- Ties the two side plates of a mower frame together at the rear and supports the equipment box.
- Datum: underside of the box floor, on the machine's centreline.
- Side plates: upright, inner faces at 292 mm left and right; the member is welded between them.
- Box: its flat floor rests on the member from plate to plate and is welded to it. It reaches from 23 mm ahead of the member's middle to 166 mm behind it. Loaded, it weighs about 20 kg; allow three times that for bumps.
- Room: a mower deck rises to 51 mm below the datum.
- Rain, wet grass and washing; no liquid may stay trapped inside.
- Quantity: 500 a year, one per machine.

Only 51 mm is free above the raised deck, so I take a 38.1 mm square tube, which leaves 13 mm. It is S355 with a 2 mm wall, sawn square to 584 mm to fit between the plates. Its flat top gives the box floor a seat from plate to plate.

Three times 20 kg is 589 N, spread along the span: 589 × 0.584 / 8 = 43 N m. The tube's section modulus is about 3,100 mm³, and 2,800 at the middle drain hole, so stress stays near 15 MPa. At the larger holes near the ends it is about 2,550, where even the full 43 N m would give only 17 MPa. The box's middle lies 72 mm behind the tube's, which adds 589 × 0.072 = 42 N m of twist, half to each end. The closed section takes that at about 4 MPa of shear, and also resists twisting between the side plates.

Both ends are shut by the plates they are welded to. Holes in the underside let out the liquid that cleans the frame before powder-coating, and any water that gets in later. A single 6 mm hole in the middle can't be relied on to do so: with the ends shut, air can hardly get in past the liquid through so small a hole, and some stays trapped. So the underside has two more holes, 10 mm across and 25 mm from each end. After cleaning, the frame hangs with one side low, so that one hole drains while the other lets in air. The little that lies beyond the lower hole runs back to it once the frame is level.

The part in FreeCAD (millimetres):

```python
"""Rear member. Origin at the middle of the tube, 19.05 mm below the datum."""

import FreeCAD as App
import Part
from FreeCAD import Vector

RAIL_W = 38.1
REAR_WALL = 2
REAR_R = 4
DRAIN = 6
END_DRAIN = 10  # one drains while the other lets in air
END_DRAIN_IN = 25  # from each end
SIDE_IN = 292


def rod(start, end, d):
    run = end - start
    return Part.makeCylinder(d / 2, run.Length, start, run)


def rounded_bar(w, h, r):
    bar = Part.makeBox(w, 2 * SIDE_IN, h, Vector(-w / 2, -SIDE_IN, -h / 2))
    long_edges = [e for e in bar.Edges if e.BoundBox.YLength > SIDE_IN]
    return bar.makeFillet(r, long_edges)


tube = rounded_bar(RAIL_W, RAIL_W, REAR_R).cut(
    rounded_bar(RAIL_W - 2 * REAR_WALL, RAIL_W - 2 * REAR_WALL, REAR_R - REAR_WALL)
)
tube = tube.cut(rod(Vector(0, 0, 0), Vector(0, 0, -RAIL_W), DRAIN))
for y in (SIDE_IN - END_DRAIN_IN, END_DRAIN_IN - SIDE_IN):
    tube = tube.cut(rod(Vector(0, y, 0), Vector(0, y, -RAIL_W), END_DRAIN))

result = tube
Part.show(result)
```
